A cutting table stands on six legs of 100 mm square tube with 8 mm walls, and each leg needs a foot end. Take the leg's axis and its lower end as datum. From below, an M20 levelling foot screws in on the axis and is locked by a nut. Three of the legs face a second bed, which is tied to them: an 8 mm plate, 120 mm wide, comes in level with the leg's lower end, stops 200 mm short of the axis and is held from above by two M10 screws, 240 mm from the axis and 35 mm either side of it. At one of these legs a bearer of the second bed, 20 mm thick with its top level with the leg's lower end, reaches to 285 mm from the axis. Under the table the floor is free. Allow 8.2 kN on a foot, which is the whole loaded machine on six. The floor is dirty and often wet. Yearly need: 720.

The foot's thread decides the thickness. 20 mm of S235 gives the M20 a full diameter of engagement, tapped straight into the plate. Across the 84 mm inside the leg, 8.2 kN bends it with 172 N·m; over the 140 mm of width that the hole leaves, that is 18 MPa.

The plate is 160 mm wide and stands out at least 20 mm round the leg, so there is a ledge for the weld. On one side it runs on as a tongue to 280 mm from the axis, which leaves 40 mm beyond the M10 threads and 5 mm to the second bed's bearer. All six legs get the same plate. On the far side of the table the tongue points inward, over free floor, and does nothing.

It is laser cut, tapped and painted with the bed.

The part in build123d (millimetres):

```python
"""Sole plate. The origin is on the leg's axis in the plate's underside, 20 below the leg's lower end; z runs up, and the tongue points to -x."""

import copy
import math
from functools import cache
from build123d import *

SKIN = 2
ZONE = 750
STATIONS = [600 + ZONE * k for k in range(5)]
LEG_X = 1020
LEG_YS = STATIONS[::2]
SOLE_Z, SOLE_T, TONGUE = 110, 20, 280
TUBE_X = -1600
SPINE_LOW = 130
BEARER_W = 160
CUT = Mode.SUBTRACT
WAYS = {"+X": (1, 0, 0), "-X": (-1, 0, 0), "+Y": (0, 1, 0), "-Y": (0, -1, 0), "+Z": (0, 0, 1), "-Z": (0, 0, -1)}
METRIC = {3: (0.5, 3.4, 5.5), 4: (0.7, 4.5, 7), 5: (0.8, 5.5, 8.5), 6: (1, 6.6, 10), 8: (1.25, 9, 13), 10: (1.5, 11, 16), 16: (2, 17, 24)}  # pitch, clearance hole, head
CLINCH = {4: (5.4, 7.9), 5: (6.4, 8.7)}  # self-clinching nuts: hole and collar
BOTH = (1, -1)


def both(half):
    return -half, half


def pull(sketch, axis, span, mode=Mode.ADD):
    """Extrudes a sketch along an axis. Its coordinates are (y, z) along X, (x, z) along Y and (x, y) along Z."""
    low, high = sorted(span)
    plane = {"X": Plane.YZ.offset(low), "Y": Plane.XZ.offset(-low), "Z": Plane.XY.offset(low)}[axis]
    extrude(plane * sketch, amount=high - low, dir=WAYS["+" + axis], mode=mode)


def slab(x, y, z, mode=Mode.ADD):
    with Locations((sum(x) / 2, sum(y) / 2, sum(z) / 2)):
        Box(abs(x[1] - x[0]), abs(y[1] - y[0]), abs(z[1] - z[0]), mode=mode)


def rounds(axis, span, d, centres=((0, 0),), mode=Mode.ADD):
    with BuildSketch() as sketch:
        with Locations(*centres):
            Circle(d / 2)
    pull(sketch.sketch, axis, span, mode)


class Screws:
    """Like screws: where their heads bear, the way they point, and the thickness that they clamp."""

    def __init__(self, d, length, grip, way, seats, head="ISO4762"):
        self.d, self.length, self.grip, self.size = d, length, grip, (head, d, length)
        self.spots = [Location(Plane(seat, z_dir=-Vector(WAYS[way]))) for seat in seats]

    def __iter__(self):
        return iter(self.spots)

    def at(self, *places):
        moved = copy.copy(self)
        moved.spots = [place * spot for place in places for spot in self.spots]
        return moved

    def seen_from(self, place):
        return self.at(place.inverse())

    def __add__(self, other):
        joined = copy.copy(self)
        joined.spots = self.spots + other.spots
        return joined

    def bore(self, start, *steps):
        """Holes from a depth under the heads; each step is a diameter and the depth that it runs to."""
        depths = [start] + [end for _, end in steps]
        edge = [(d / 2, 0, -depth) for k, (d, _) in enumerate(steps) for depth in depths[k:k + 2]]
        drill = Solid.revolve(Face(Wire.make_polygon([(0, 0, -start), *edge, (0, 0, -depths[-1])])), 360, Axis.Z)
        with Locations(*self.spots):
            add(drill, mode=CUT)

    def clear(self):
        self.bore(0, (METRIC[self.d][1], self.grip))

    def counterbore(self, depth):
        self.bore(-depth, (METRIC[self.d][2] + 1, 0), (METRIC[self.d][1], self.grip))

    def tap(self, through=None):
        """Tapped through a wall, or blind with the core hole running on."""
        pitch = METRIC[self.d][0]
        end = self.grip + through if through else self.length + math.ceil(1.5 * pitch)
        core = [] if through else [(round(self.d - pitch + 0.01, 1), end + math.ceil(2 * pitch))]
        self.bore(self.grip, (self.d, end), *core)

    def clinch(self, t=SKIN):
        """Holes for self-clinching nuts."""
        self.bore(self.grip, (CLINCH[self.d][0], self.grip + t))

    def socket(self, spare=2):
        """The tapped holes of a bought unit."""
        self.bore(self.grip, (self.d, self.length + spare))

    def threads(self, spare=2):
        ends = [[tuple((spot * Pos(0, 0, -depth)).position) for depth in (self.grip, self.length + spare)] for spot in self.spots]
        return [thread(self.d, METRIC[self.d][0], *pair, male=False) for pair in ends]


def thread(d, pitch, start, end, male=True):
    return {"male": male, "d": d, "pitch": pitch, "from": list(start), "to": list(end)}


TUBE = Pos(TUBE_X, 0, 0)
SOLES = [Pos(side * LEG_X, y, SOLE_Z) for side in BOTH for y in LEG_YS]
TIES = [Pos(0, y, 0) for y in LEG_YS]
TONGUE_SCREWS = Screws(10, 25, 8, "-Z", [(40 - TONGUE - LEG_X - TUBE_X, y, SPINE_LOW + 8) for y in both(35)])


@cache
def make_sole_plate():
    with BuildPart() as plate:
        slab((-TONGUE, 70), both(BEARER_W / 2), (0, SOLE_T))
        rounds("Z", (0, SOLE_T), 20, mode=CUT)  # M20 for the levelling foot
        TONGUE_SCREWS.at(TUBE * TIES[0]).seen_from(SOLES[3]).tap(SOLE_T)
    return plate.part


result = make_sole_plate()
```
